- Closes the front of a 12 mm air cylinder and guides its piston rod; 6,000 a year.
- Measured inward from the housing's front face: mouth 14 mm across to a depth of 10.2, then the 12 mm bore. A circlip bears on the cover at 3. A 2.5 mm air hole crosses the bore from 19.25.
- Rod: 5.97 mm, ground, sliding 75 mm at up to 500 mm/s. Its outer end floats, so it brings little side load.
- Bought seals: rod seal 6 x 10 x 3.5 with a wiper lip; O-ring 10 x 1.
- A urethane bumper ring, foot 10.2 x 1 and body 9.4, snaps into the inner end.
- Pressure 0.7 MPa, proof 1.2: up to 136 N outward, with the piston against the bumper.

With so little side load on the rod, a separate bush isn't needed. The cover is aluminium 6061-T6, hard anodised, and bears on the rod itself: bore 6.05 mm over about 8.4 mm of length.

It is turned from bar. Spigot, O-ring groove and rod bearing are cut in one chucking, so the rod runs true to the cylinder.

The 13.8 mm flange is 7 mm long, so the 10 mm seal groove sits inside it with wall to spare. It stops 0.2 mm short of the step, so the circlip always finds its groove. The O-ring's root is 10.4 mm, which squeezes the 1 mm cord by a fifth.

The rod seal's groove is closed; the seal goes in folded through the 8 mm mouth, whose edges are broken. At the inner end a 9.5 mm lip holds the bumper's foot. Overall length is 16 mm, which ends the cover 0.25 mm before the air hole.

CAD program (FreeCAD, mm):

```python
"""Front cover. Its outer face lies on z = 0."""

import FreeCAD as App
import Part
from FreeCAD import Vector

LEAD_IN = 0.3  # chamfer at the mouths of holes and on turned ends
BORE = 12
FRONT_STEP = 10.2
FRONT_CLIP = 3
COVER_D, COVER_FLANGE_D, COVER_L = 11.9, 13.8, 16
COVER_PLAY = 0.2  # under the flanges, so that the circlips always find their grooves
COVER_FLANGE = FRONT_STEP - FRONT_CLIP - COVER_PLAY
COVER_BORE, WIPER_D, WIPER_L, WIPER_BREAK = 6.05, 8, 1.8, 0.15  # the rod seal, folded to 7, goes in through the wiper's mouth; both its edges are broken
ROD_SEAL_D = 10
ROD_SEAL_GROOVE = 3.8
ORING_GLAND = 0.8
ORING_GROOVE = 1.4
ORING_ROOT = BORE - 2 * ORING_GLAND
COVER_ORING = 12
BUMPER_FOOT_D = 10.2
BUMPER_FOOT = 1
BUMPER_LIP_D, BUMPER_LIP = 9.5, 0.7
BUMPER_SUNK = BUMPER_FOOT + BUMPER_LIP


def turned(points):
    """A solid of revolution about z from (diameter, z) points."""
    corners = [Vector(d / 2, 0, z) for d, z in points]
    profile = Part.Face(Part.makePolygon(corners + corners[:1]))
    return profile.revolve(Vector(0, 0, 0), Vector(0, 0, 1), 360)


def ring_groove(part_d, root_d, middle, width):
    return turned([(root_d, middle - width / 2), (part_d + 1, middle - width / 2), (part_d + 1, middle + width / 2), (root_d, middle + width / 2)])


c, floor, lip = LEAD_IN, COVER_L - BUMPER_SUNK, COVER_L - BUMPER_LIP
cover = turned([(0, 0), (COVER_FLANGE_D, 0), (COVER_FLANGE_D, COVER_FLANGE - c), (COVER_FLANGE_D - 2 * c, COVER_FLANGE), (COVER_D, COVER_FLANGE),
                (COVER_D, COVER_L - c), (COVER_D - 2 * c, COVER_L), (0, COVER_L)])
cover = cover.cut(ring_groove(COVER_D, ORING_ROOT, COVER_ORING, ORING_GROOVE))
# Wiper mouth, rod seal groove, rod bearing, and the undercut that holds the bumper
cover = cover.cut(turned([(0, 0), (WIPER_D + 2 * c, 0), (WIPER_D, c), (WIPER_D, WIPER_L - WIPER_BREAK), (WIPER_D + 2 * WIPER_BREAK, WIPER_L),
                          (ROD_SEAL_D, WIPER_L), (ROD_SEAL_D, WIPER_L + ROD_SEAL_GROOVE), (COVER_BORE, WIPER_L + ROD_SEAL_GROOVE),
                          (COVER_BORE, floor - c), (COVER_BORE + 2 * c, floor), (BUMPER_FOOT_D, floor), (BUMPER_FOOT_D, lip),
                          (BUMPER_LIP_D, lip), (BUMPER_LIP_D, COVER_L - c), (BUMPER_LIP_D + 2 * c, COVER_L), (0, COVER_L)]))

result = cover.removeSplitter()
Part.show(result)
```
